A stainless catch tray hangs from a frame by screws along its back and needs a prop underneath, so that it does not sag when packs pile up. Take the front face of the 80 mm wide frame leg as zero and measure heights from the underside of the tray's front lip: that lip is 250 mm forward, the underside bends at 117 mm forward and 6 up, and it meets the leg's face at 112 up, with the screws at 171 up. Allow 5 kg of packs centred 184 mm forward, indoors with wet wiping; the yearly need is 20.

The packs try to turn the tray down about its screws, with 5 x 9.81 x 0.184 = 9 Nm. A plate that leans on the leg below the tray stops this by simple contact. I carry it down to 64 mm below the lip, 235 mm under the screws, so the packs press its toe on the leg with only 38 N.

The top edge follows the tray's underside over its full 250 mm and supports both floor and slope. The rear edge lies on the leg for 176 mm. Between them the plate tapers to a nose 5 mm deep, so it hardly shows under the front lip.

It is 3 mm stainless 304, laser-cut flat, which welds to the tray and needs no coating. The toe is 20 mm wide, with its free corner rounded by 6 mm.

CAD program (build123d, mm):

```python
"""Tray gusset, drawn lying flat: X runs back towards the leg, Y is up and Z is the thickness.
The leg's front face is at X = 440, and the underside of the tray's front lip at Y = 764."""

import math
from build123d import *

STEP_Y = 440
SHEET = 2
UP = (0, 0, 1)


def polygon(points):
    """A face through corners (x, y) or (x, y, radius)."""
    ends = []
    for before, corner, after in zip([points[-1], *points], points, [*points[1:], points[0]]):
        at, radius = Vector(*corner[:2]), corner[2] if len(corner) > 2 else 0
        a, b = (Vector(*before[:2]) - at).normalized(), (Vector(*after[:2]) - at).normalized()
        half = math.radians(a.get_angle(b)) / 2
        run = radius / math.tan(half)
        ends.append([at + a * run, at + (a + b).normalized() * (radius / math.sin(half) - radius), at + b * run] if radius else [at])
    edges = []
    for here, following in zip(ends, [*ends[1:], ends[0]]):
        if len(here) == 3:
            edges.append(Edge.make_three_point_arc(*here))
        if (here[-1] - following[0]).length > 1e-6:
            edges.append(Edge.make_line(here[-1], following[0]))
    return Face(Wire(edges))


def outline(*points, mode=Mode.ADD):
    add(polygon(points), mode=mode)


def inset(line, by):
    """The polyline moved to its right."""
    points = [Vector(*p[:2]) for p in line]
    sides = [(b - a).normalized().cross(Vector(UP)) for a, b in zip(points, points[1:])]
    moved = [p + (a + b) * (by / (1 + a.dot(b))) for p, a, b in zip(points, [sides[0], *sides], [*sides, sides[-1]])]
    return [(p.X, p.Y) for p in moved]


TRAY_LINE = [(190, 766), (322, 772), (STEP_Y - SHEET, 877), (STEP_Y - SHEET, 955)]

# Leans on the leg
with BuildPart() as part:
    front, knee, back, _ = inset(TRAY_LINE, SHEET)
    with BuildSketch():
        outline(front, knee, back, (STEP_Y, 700), (STEP_Y - 20, 700, 6), (front[0], front[1] - 5, 2))
    extrude(amount=3)

result = part.part
```
